- The opening through which a drone's 3-litre spray tank is filled.
- Tank: HDPE, 3 mm wall, with a flat on its shoulder and a 40 mm hole there. The neck's axis is square to the flat and rises 25° from level.
- Lid: a bought DIN 45 canister cap, 51 mm across and 17 mm high, thread 44 × 4 mm, reaching 13 mm down the neck and sealing on its rim.
- A gloved hand needs at least 35 mm between flat and lid. The closed lid must end within 75 mm of the flat, because the drone's hub is above.
- The joint to the tank must be tight for good, against water-based crop products.
- 100 a year.

Only a weld is tight for good on HDPE, and it needs the same plastic on both sides, so the neck is HDPE too. At 100 a year it is turned from bar; a threading mould would not pay.

The neck stands 60 mm above the flat. That leaves 60 − 13 = 47 mm under the lid for the hand, and the closed lid ends at 64 mm.

A 50 mm flange gives the weld its face, and a 3 mm spigot centres it in the tank's hole. From the flange a 45° cone runs into the 44 mm barrel, so the knock of a canister doesn't meet a sharp corner.

The thread takes the top 14 mm, with a 39 mm relief below it where the tool runs out. The bore is 34 mm, which leaves 2.5 mm of wall at that relief, the thinnest place. The spigot and the flange's face are cut in a second chucking.

The part in FreeCAD (millimetres):

```python
"""Filler neck. Its flange is welded to the tank on z = 0."""

import FreeCAD as App
import Part
from FreeCAD import Vector

WELD_PLAY = 0.05
FILLER_HOLE = 40
FILLER_D = 44
FILLER_THREAD = 14
FILLER_BORE = 34
FILLER_LONG = 60
FILLER_FLANGE, FILLER_RELIEF = (50, 4), (39, 5)
TANK_WALL = 3

r, spigot, relief = FILLER_D / 2, (FILLER_HOLE - WELD_PLAY) / 2, FILLER_LONG - FILLER_THREAD
bore = FILLER_BORE / 2
profile = [
    (bore, -TANK_WALL), (spigot - 0.5, -TANK_WALL), (spigot, 0.5 - TANK_WALL), (spigot, 0),
    (FILLER_FLANGE[0] / 2, 0), (FILLER_FLANGE[0] / 2, FILLER_FLANGE[1]),
    (r, FILLER_FLANGE[1] + FILLER_FLANGE[0] / 2 - r),
    (r, relief - FILLER_RELIEF[1]), (FILLER_RELIEF[0] / 2, relief - FILLER_RELIEF[1]),
    (FILLER_RELIEF[0] / 2, relief), (r, relief),
    (r, FILLER_LONG - 2), (r - 2, FILLER_LONG), (bore, FILLER_LONG),
]
points = [Vector(x, 0, z) for x, z in profile]
face = Part.Face(Part.makePolygon(points + points[:1]))
neck = face.revolve(Vector(0, 0, 0), Vector(0, 0, 1), 360)

result = neck
Part.show(result)
```
